- Side wall of a clear, watertight box that slides under a row of dripping needles. The operator looks into the box.
- Datum: y = 0 at the box's middle, positive to the rear; z = 0 on its floor, which is 128 mm deep.
- Between the two sides stand a front wall (8 mm thick, 125 high) and a back wall (8 mm thick, 71 high).
- A tube rack, 26 mm deep and 5 thick, lies across both sides: centre y = -6, underside z = 95. Its lower edges are chamfered by 0.8 mm. It is set in from above, by feel.
- Behind the rack a waste trough lies on both sides, also at z = 95, from y = 7.5 to 79. Its fixing is at y = 43.25; full, it weighs 0.5 kg.
- A fixed plate passes over the box at z = 128.
- If the trough's hose is blocked, its waste runs over into the box, which may then stand full to the top of its back wall. The waste is water with methanol and other solvents.
- 120 a year.

The wall must be clear, tight and hold two things at one height. Acrylic does this and can be cemented to the floor and end walls. But methanol and stronger solvents craze it, so waste that runs over must be emptied out and rinsed off at once, and a crazed box replaced. I take 8 mm, which gives wide cement joints and a ledge for rack and trough. It is routed from sheet.

The top edge is stepped. At the front it stands 125 mm high, level with the front wall and 3 mm under the plate. Behind y = -19.5 it drops to 95 mm, where rack and trough lie.

The riser stands 0.5 mm ahead of the rack. It is upright for the rack's 5 mm, then leans forward by 8 mm up to the top, so it guides the rack down. A 3 mm cutter leaves 1.6 mm in the inner corner. The rack's chamfer clears it once the rack lies 0.8 mm from the riser, and the rack has 1 mm to move in.

An M4 thread, 11 mm deep, enters the step at y = 43.25 for the trough. Only 2 mm of acrylic remains on each side of it, so the screw must go in dry and gently.

The part in build123d (millimetres):

```python
"""Tray side. Rack and trough lie on its step; the riser leads the rack down against the trough.

Drawn flat: X is the brief's y, Y is its z, and Z runs through the thickness, so AFT points up here.
The constants ending in _Y, _Z and _TOP, and the trough's front and rear, are places in the whole instrument.
"""

from build123d import *

ROW_Y = -87
TRAY_D = 128
TRAY_T = 8
TRAY_Y = -81
TRAY_Z = 15
TRAY_TOP = 148
RACK_W = 26
RACK_T = 5
RACK_Z = 118
RACK_PLAY = 0.5
RACK_LEAD = 8
TROUGH_FRONT = ROW_Y + RACK_W / 2 + RACK_PLAY
TROUGH_REAR = -2
TROUGH_Y = (TROUGH_FRONT + TROUGH_REAR) / 2
TROUGH_THREAD = 11
TROUGH_SCREW_AT = (TROUGH_Y - TRAY_Y, RACK_Z - TRAY_Z - TRAY_T, TRAY_T / 2)  # in the step of a tray side
CUTTER_R = 1.6
AFT = (0, 1, 0)


def corners(sketch, *points):
    return [sketch.vertices().sort_by_distance((*p, 0))[0] for p in points]


half, top, step = TRAY_D / 2, TRAY_TOP - TRAY_Z - TRAY_T, RACK_Z - TRAY_Z - TRAY_T
riser = ROW_Y - RACK_W / 2 - RACK_PLAY - TRAY_Y
with BuildPart() as side:
    with BuildSketch() as outline:  # with its step
        Polygon((-half, 0), (half, 0), (half, step), (riser, step), (riser, step + RACK_T), (riser - RACK_LEAD, top), (-half, top), align=None)
        fillet(corners(outline, (riser, step), (riser - RACK_LEAD, top)), CUTTER_R)
    extrude(amount=TRAY_T)
    with Locations(Plane(TROUGH_SCREW_AT, z_dir=AFT)):  # M4 for the trough
        Hole(2, TROUGH_THREAD)

result = side.part
```
